A tray loader in a parcel locker has two side walls, and this part is either of them; 600 are needed a year, and the loader works in an aisle 830 mm wide between the racks' posts, into which the trays stand 9 mm and a door's guides 17.5 mm. From the loader's middle and the tray level, the telescopic arm's guide carriages meet the wall's inner face at 220 mm, with M4 threads at ±27.5 and ±47.5, 38.5 and 83.5 down, and a lift plate meets its outer face at 250 mm with M6 screws at ±110 and ±180, 35 and 115 down. A plastic slide rail 20 mm wide lies on top, from 222 to 242 mm, its underside 10 down, with M4 screws at 0 and ±330, 228 mm out, and cross beams pass under the arm, which reaches 155 down, at 0 and ±300 with pairs of M6 screws, 234 mm out and 14 mm to either side of each beam's middle. The wall next to the lift carries the whole loader, 65 kg with its centre 250 mm away.

Every side of this wall takes screws, and most of them need thread. A hollow extrusion puts metal just where the threads are, and 460 m a year pays for its die.

The section is 30 mm wide, the whole gap between carriages and lift plate, and goes down to 158 mm, so that the beams pass 3 mm below the arm. The floor is 12 mm thick for the beams' M6 screws, the top 8 mm for M4. The outer wall is 6 mm, with 9 mm lands behind the two rows of lift screws; the upper row takes about 500 N a screw. A low lip beside the slide rail keeps it straight.

The carriages' screws can only be reached from outside, so 8.5 mm holes in the outer wall let screw and key through. The piece is 770 mm long, leaving 30 mm to each rack's posts, 21 mm to the trays and 12.5 mm to the door's guides. Its holes are symmetrical, so it serves on both sides. It is sawn, drilled in a jig and left bare.

The part in FreeCAD (millimetres):

```python
"""Side profile."""

import FreeCAD as App
import Part
from FreeCAD import Vector

CLEAR = {3: 3.4, 4: 4.5, 5: 5.5, 6: 6.6, 8: 9, 10: 11}  # ISO 273 medium clearance holes
LOADER_W = 500
BACK_SCREW_ZS = (-115, -35)
BACK_SCREWS = [(y, z) for y in (-180, -110, 110, 180) for z in BACK_SCREW_ZS]
LOADER_L, PROFILE_X, PROFILE_TOP, PROFILE_BOTTOM, PROFILE_WALLS, PROFILE_LAND = 770, 220, -6, -158, (4, 6, 12), 9
SLIDE_XS = (222, 234, 242)
SLIDE_Z = -10
SLIDE_SCREW_X = 228
SLIDE_SCREW_YS = (-330, 0, 330)
BEAM_YS = (-300, 0, 300)
BEAM_SCREW_X = 234
BEAM_SCREW_Y = 14
WIDE_GUIDE = {"z": -61, "blocks": (-37.5, 37.5), "block_screws": [(x, y) for x in (-22.5, 22.5) for y in (-10, 10)]}
X, Y, Z = Vector(1, 0, 0), Vector(0, 1, 0), Vector(0, 0, 1)


def both(half):
    return -half, half


def holes(way, points, d, depth):
    return [Part.makeCylinder(d / 2, depth, Vector(*p), way) for p in points]


def outline(points):
    corners = [Vector(x, -LOADER_L / 2, z) for x, z in points]
    return Part.Face(Part.makePolygon(corners + corners[:1]))


def upright_screws(guide):
    """The screws of a guide's carriages in this wall, as (y, z)."""
    return [(middle + y, guide["z"] + x) for middle in guide["blocks"] for x, y in guide["block_screws"]]


def side_profile_section():
    """A box, with a land inside its outer wall for each row of the lift plate's screws."""
    inner, outer, floor = PROFILE_WALLS
    x0, x1, low, high = PROFILE_X, LOADER_W / 2, PROFILE_BOTTOM + floor, SLIDE_Z - 8
    lands = [p for z in BACK_SCREW_ZS for p in ((x1 - outer, z - 12), (x1 - PROFILE_LAND, z - 9), (x1 - PROFILE_LAND, z + 9), (x1 - outer, z + 12))]
    box = outline([(x0, PROFILE_BOTTOM), (x1, PROFILE_BOTTOM), (x1, PROFILE_TOP), (SLIDE_XS[2] + 0.1, PROFILE_TOP), (SLIDE_XS[2] + 0.1, SLIDE_Z), (x0, SLIDE_Z)])
    void = outline([(x0 + inner, low), (x1 - outer, low), *lands, (x1 - outer, high), (x0 + inner, high)])
    return box.cut(void)


inner, _, floor = PROFILE_WALLS
part = side_profile_section().extrude(Y * LOADER_L)
part = part.cut(
    holes(-X, [(LOADER_W / 2, y, z) for y, z in upright_screws(WIDE_GUIDE)], 8.5, PROFILE_LAND)
    + holes(X, [(PROFILE_X, y, z) for y, z in upright_screws(WIDE_GUIDE)], CLEAR[4], inner)
    + holes(-X, [(LOADER_W / 2, y, z) for y, z in BACK_SCREWS], 6, PROFILE_LAND)
    + holes(Z, [(BEAM_SCREW_X, y + dy, PROFILE_BOTTOM) for y in BEAM_YS for dy in both(BEAM_SCREW_Y)], 6, floor)
    + holes(-Z, [(SLIDE_SCREW_X, y, SLIDE_Z) for y in SLIDE_SCREW_YS], 4, 8)
)

result = part
Part.show(result)
```
